Behind the dish of a table lamp, one part carries the dish, surrounds the lampholder and hides the wiring. Heights are from its underside, which sits on the 14.5 mm stem of the head's joint.

- An M10x1 tube stands 14 mm up on the axis. A nut 16 mm across flats, with an 18 mm washer, clamps the part to the stem.
- The lampholder is screwed on the same tube. It starts about 7.4 mm up, is 38 mm across from 15.4 mm, and has a 40 mm threaded barrel higher up.
- The dish's flat back rests at 31.5 mm. It has a 43.5 mm hole and is flat out to 30 mm radius.
- A ring on the barrel, 60 mm across, presses the dish down. Its 43 mm collar reaches down to 23.6 mm.
- Bulbs up to 40 W; bright finish; 600 a year.

Heat and looks both point to metal, and a round open shape at 600 a year points to spinning. The cup is spun from DC01 steel sheet, then polished and chromed.

The inside is 44 mm across, which clears the ring's 43 mm collar by 0.5 mm all round and gives the lampholder more. The wall is 1.5 mm, because the floor holds the dish steady from a seat only 14.5 mm wide. The hole in the floor is 10.5 mm, free on the tube.

At the top the sheet turns outward into a flange 58 mm across. Its flat part is 4 mm wide and lies directly under the clamping ring, so the dish is gripped between two flats and doesn't get bent.

The corners have radii of 6 mm at the floor and 3 mm at the flange, measured on the inside, so that the sheet can flow over the mandrel.

The part in CadQuery (millimetres):

```python
"""Holder cup."""

import cadquery as cq

TUBE_CLEAR = 10.5  # hole that passes a nipple
CUP_R, CUP_H, CUP_FLANGE, CUP_T = 22, 31.5, 29, 1.5
BASE_FILLET, FLANGE_FILLET = 6, 3  # radii on the inside of the cup

base_outer = BASE_FILLET + CUP_T
flange_under = FLANGE_FILLET - CUP_T

result = (
    cq.Workplane("XZ")
    # inside of the cup, from the hole up to the flange
    .moveTo(TUBE_CLEAR / 2, CUP_T)
    .lineTo(CUP_R - BASE_FILLET, CUP_T)
    .tangentArcPoint((BASE_FILLET, BASE_FILLET))
    .lineTo(CUP_R, CUP_H - FLANGE_FILLET)
    .tangentArcPoint((FLANGE_FILLET, FLANGE_FILLET))
    .lineTo(CUP_FLANGE, CUP_H)
    # outside, back down to the hole
    .lineTo(CUP_FLANGE, CUP_H - CUP_T)
    .lineTo(CUP_R + FLANGE_FILLET, CUP_H - CUP_T)
    .tangentArcPoint((-flange_under, -flange_under))
    .lineTo(CUP_R + CUP_T, base_outer)
    .tangentArcPoint((-base_outer, -base_outer))
    .lineTo(TUBE_CLEAR / 2, 0)
    .close()
    .revolve(360, (0, 0, 0), (0, 1, 0))
)
```
